- Left half of the fixed box in a toy robot's pelvis; it carries the left leg. 100,000 a year.
- Datum: hip axis at the robot's middle; x left, y back, z up (mm).
- Right half meets it at x 0, with 4.6 spigots, 1.2 high, round holes for 2.3 × 8 screws at (y, z) −8.6, 16.9; 10, 17.6; −1.7, −10.9. The last is driven through a 5.5 hole in the left thigh, 11 below the hip axis, with the leg 9° forward.
- Thigh crank: 10.4 journal, x 18.8 to 23.4; 3 mm plate inside it, whose 7 mm wide lug reaches 10 at −44° from +y. It must stop 12° either way.
- Steel pin 3 × 20 at y 15, z −3, x 26 to 46. A bar on x 38 to 46 loads it with 20 N, nearly vertically.
- Upright rocker journal, 6.4, at x 0, y 0, z 14 to 21.
- Torso: column along y at x 0, z −2.6, 8.1 across in the box's back wall and 7.4 at its end at y −9; a 4.6 spigot, 4.8 in the box's front wall, enters it from the front; lip at z −16.3 near x 17. The torso must not roll on the column.
- Arm rod rises at x 19 to 21. A motor plug, 3.7 × 2.6, passes outward.

The box holds a bearing, a cantilevered pin and two stops in fixed relation, so one ABS moulding, drawn outward, makes them all. Walls are 1.8 mm.

The journal runs in a 10.68 mm bore, 4.3 mm long. The bar's pin sits in a post that reaches x 37.8, 0.2 mm short of the bar. The last 5 mm of its hole are a press fit; the rest widens toward the mouth to guide the pin in. At the frame's face the moment is 20 N × 18.8 mm = 376 N mm, about 5 MPa. Upright fins roughly double the post's stiffness in the direction of the load.

Two posts, 8 mm across at the crank, meet its lug, and ribs tie them to the bearing. The lower one also holds the third screw, so stop and fastening share a column.

The rocker's bearing lies on the seam, so closing the box traps the rocker. A land under the frame rests on the torso's lip and stops the roll. A slot passes the rod and a 5 mm hole the plug.

The model, in CadQuery:

```python
"""Left hip frame."""

import math
import cadquery as cq

WALL = 1.8
DRAFT = 1
PIN_DRAFT = 0.75
LEAD_IN = 0.3
WELL_D = 5
CLEAR_D = 2.5
TUBE_D = 7.4
SPIGOT_D = 4.6
SPIGOT = 1.2
SEAT = 2.8
KNEE = (-7, 65)
THIGH_LENGTH = 57
LEG_X = 42
STRIDE = 9
HIP_SWING = 12
HIP_Z = KNEE[1] + THIGH_LENGTH * math.cos(math.radians(STRIDE))
PELVIS_SCREW = (0, 118.7)
HIP_FRAME, HIP_FACE = [(-16, -16, 15), (19.5, -16, 12), (19.5, 16, 14), (-16, 16, 14)], 23.2
BAR_PIN = (15, -3)
BAR_PIN_D = 3
BAR_PIN_LENGTH = 20
BAR_WIDTH = 8
BAR_POST_D, BAR_POST_RIBS = 7.4, (6.2, 4.4)  # how far its ribs reach at root and tip
CRANK_X = 15.8
CRANK_T = 3
CRANK_JOURNAL_D = 10.4
CRANK_LUG_HALF = 3.5
ROCKER_TOP = 21
ROCKER_JOURNAL_R = 3.2
ROCKER_PLAY = 0.2
HIP_STOP_D, HIP_STOP_R = 8, 11
HIP_ARCH_GAP, HIP_LAND, HIP_LAND_END = 0.3, (0, 6.5), 18.5  # the lands under the frame
HIP_SCREWS, HIP_WIRE, HIP_INLET, ROD_SLOT = [(-8.6, 16.9), (10, 17.6)], (-8.8, -6), (-18, -11.3, 5, 14), (-10.8, -0.5, 11, 20)


def tan(degrees):
    return math.tan(math.radians(degrees))


def polar(radius, degrees, about=(0, 0)):
    angle = math.radians(degrees)
    return about[0] + radius * math.cos(angle), about[1] + radius * math.sin(angle)


def pad(bounds, root, tip, draft=DRAFT):
    """A rectangular block from x = root, narrowing toward tip."""
    y0, y1, z0, z1 = bounds
    return (
        cq.Workplane("YZ", origin=(root, (y0 + y1) / 2, (z0 + z1) / 2))
        .rect(y1 - y0, z1 - z0)
        .extrude(tip - root, taper=draft)
    )


def rib(a, b, width, root, tip, draft=PIN_DRAFT):
    """A straight rib from a to b, width across at its tip and widening toward root."""
    length, angle = math.dist(a, b), math.degrees(math.atan2(b[1] - a[1], b[0] - a[0]))
    spread = 2 * abs(root - tip) * tan(draft)
    return (
        cq.Workplane("YZ", origin=(tip, (a[0] + b[0]) / 2, (a[1] + b[1]) / 2))
        .transformed(rotate=(0, 0, angle))
        .rect(length, width)
        .workplane(offset=root - tip)
        .rect(length + spread, width + spread)
        .loft(ruled=True)
    )


def post(at, d, root, tip, draft=PIN_DRAFT):
    """A round post or core pin along x, d across at its tip."""
    length = abs(tip - root)
    way = math.copysign(1, tip - root)
    return cq.Solid.makeCone(d / 2 + length * tan(draft), d / 2, length, cq.Vector(root, *at), cq.Vector(way, 0, 0))


def turned(profile, at=(0, 0)):
    """A profile of (radius, x) revolved about the line along x through at."""
    points = [(x, r) for r, x in profile]
    return (
        cq.Workplane("XY", origin=(0, *at))
        .polyline([(points[0][0], 0), *points, (points[-1][0], 0)])
        .close()
        .revolve(360, (0, 0, 0), (1, 0, 0))
    )


def well(spot):
    steps = [(SPIGOT_D / 2 + 0.1, -1), (SPIGOT_D / 2 + 0.1, SPIGOT), (CLEAR_D / 2, SPIGOT), (CLEAR_D / 2, SEAT), (WELL_D / 2, SEAT)]
    end = HIP_FACE + 1
    return turned(steps + [(WELL_D / 2 + (end - SEAT) * tan(0.6), end)], spot)


ROD_X = CRANK_X + CRANK_T + 0.2
HIP_STOP_TURN = HIP_SWING + math.degrees(math.asin((CRANK_LUG_HALF + HIP_STOP_D / 2) / HIP_STOP_R))
CRANK_LUG = -90 - STRIDE + HIP_STOP_TURN  # the lower stop lies behind the left thigh's access hole
LOW_STOP, REAR_STOP = (polar(HIP_STOP_R, CRANK_LUG + way * HIP_STOP_TURN) for way in (-1, 1))
BAR_POST_END = LEG_X - BAR_WIDTH / 2 - 0.2
BAR_PIN_X = LEG_X + BAR_WIDTH / 2 - BAR_PIN_LENGTH


def hip_outline(x, inset):
    """The rounded outline of the frame at x, moved in by inset."""
    r0, r1, r2, r3 = (corner[2] - inset for corner in HIP_FRAME)
    y0, z0 = HIP_FRAME[0][0] + inset, HIP_FRAME[0][1] + inset
    y1, z1 = HIP_FRAME[2][0] - inset, HIP_FRAME[2][1] - inset
    return (
        cq.Workplane("YZ", origin=(x, 0, 0))
        .moveTo(y0 + r0, z0)
        .lineTo(y1 - r1, z0)
        .tangentArcPoint((y1, z0 + r1), relative=False)
        .lineTo(y1, z1 - r2)
        .tangentArcPoint((y1 - r2, z1), relative=False)
        .lineTo(y0 + r3, z1)
        .tangentArcPoint((y0, z1 - r3), relative=False)
        .lineTo(y0, z0 + r0)
        .tangentArcPoint((y0 + r0, z0), relative=False)
        .close()
        .val()
    )


def hip_form(inset=0):
    root, tip = -2, HIP_FACE - inset
    wires = [hip_outline(root, inset - 0.05), hip_outline(tip, inset - 0.05 + (tip - root) * tan(DRAFT))]
    return cq.Workplane(obj=cq.Solid.makeLoft(wires, True))


def hip_notches():
    """Holes on the seam: the rocker's bearing, the torso's column and the motor wires."""
    column = PELVIS_SCREW[1] - HIP_Z
    return [
        cq.Workplane("XY", origin=(0, 0, 12)).circle(ROCKER_JOURNAL_R + ROCKER_PLAY / 2).extrude(13),
        cq.Workplane("XZ", origin=(0, 12, column)).circle((TUBE_D + 1.1) / 2).extrude(-13),
        cq.Workplane("XZ", origin=(0, -12, column)).circle((SPIGOT_D + 0.35) / 2).extrude(8),
        pad(HIP_INLET, -2, 7.5),
    ]


def bar_post():
    """The ribbed post that carries the leg bar's steel pin."""
    root = HIP_FACE - 1
    ribs = (
        cq.Workplane("YZ", origin=(root, *BAR_PIN))
        .rect(2 * 1.25, 2 * BAR_POST_RIBS[0])
        .workplane(offset=BAR_POST_END - 0.5 - root)
        .rect(2 * 1, 2 * BAR_POST_RIBS[1])
        .loft(ruled=True)
    )
    return ribs.union(post(BAR_PIN, BAR_POST_D, root, BAR_POST_END, 1.5))


def hip_land():
    """It slides onto the lower lip of the torso's arch, and keeps the torso from rolling about its screw column."""
    (front, back), sole = HIP_LAND, HIP_FRAME[0][1] - HIP_ARCH_GAP
    return (
        cq.Workplane("YZ", origin=(-2, 0, 0))
        .polyline([(front - 3, sole + 1.2), (front, sole), (back, sole), (back + 3, sole + 1.2)])
        .close()
        .offset2D(HIP_LAND_END * tan(0.5), "intersection")
        .extrude(HIP_LAND_END + 2, taper=0.5)
    )


face, press = CRANK_X + CRANK_T, (BAR_PIN_D - 0.05) / 2
pin_seat = [(press, BAR_PIN_X), (press, BAR_PIN_X + 5), (press + 0.06, BAR_POST_END - LEAD_IN), (press + 0.06 + 1.5 * LEAD_IN, BAR_POST_END + LEAD_IN / 2)]
stands = [post(spot, d, HIP_FACE, face + 0.1) for spot, d in (((0, 0), CRANK_JOURNAL_D + 2.6), (BAR_PIN, BAR_POST_D))]
stands += [post(spot, HIP_STOP_D - 2 * (face - tip) * tan(PIN_DRAFT), HIP_FACE, tip) for spot, tip in ((LOW_STOP, -3), (REAR_STOP, CRANK_X))]
stands += [rib((0, 0), spot, 4, HIP_FACE, face + 0.4) for spot in (LOW_STOP, REAR_STOP)]
stands += [rib(REAR_STOP, polar(9, 0, REAR_STOP), 1.8, HIP_FACE, CRANK_X + 0.3)]

hollow = hip_form(WALL)
for stand in stands:
    hollow = hollow.cut(stand)

frame = hip_form().union(
    cq.Workplane("XY", origin=(0, 0, 15)).circle(ROCKER_JOURNAL_R + WALL + 0.2).extrude(ROCKER_TOP - 15)
)
for spot in HIP_SCREWS:
    frame = frame.union(post(spot, TUBE_D, -2, SEAT))
frame = frame.union(bar_post()).union(hip_land()).cut(hollow)

# Trims the piece at the parting.
frame = frame.intersect(cq.Workplane("YZ").rect(800, 800).extrude(400))

for notch in hip_notches():
    frame = frame.cut(notch)
frame = frame.cut(pad(ROD_SLOT, ROD_X - 0.4, HIP_FACE + 2, draft=0))
frame = frame.cut(post(REAR_STOP, 3.8, 30, CRANK_X + WALL))
frame = frame.cut(turned(pin_seat, BAR_PIN)).cut(post(BAR_PIN, BAR_PIN_D, face, BAR_PIN_X - WALL))

# the crank's bearing, with a lead-in at its mouth
journal, mouth = (CRANK_JOURNAL_D + 0.28) / 2, face + 0.1
frame = frame.cut(turned([(journal + 1.5 * LEAD_IN, mouth - LEAD_IN / 2), (journal, mouth + LEAD_IN), (journal, 30)]))
frame = frame.cut(cq.Workplane("YZ", origin=(10, *HIP_WIRE)).circle(5 / 2).extrude(20))  # passes the motor's plug

for spot in HIP_SCREWS + [LOW_STOP]:
    frame = frame.cut(well(spot))

result = frame
```
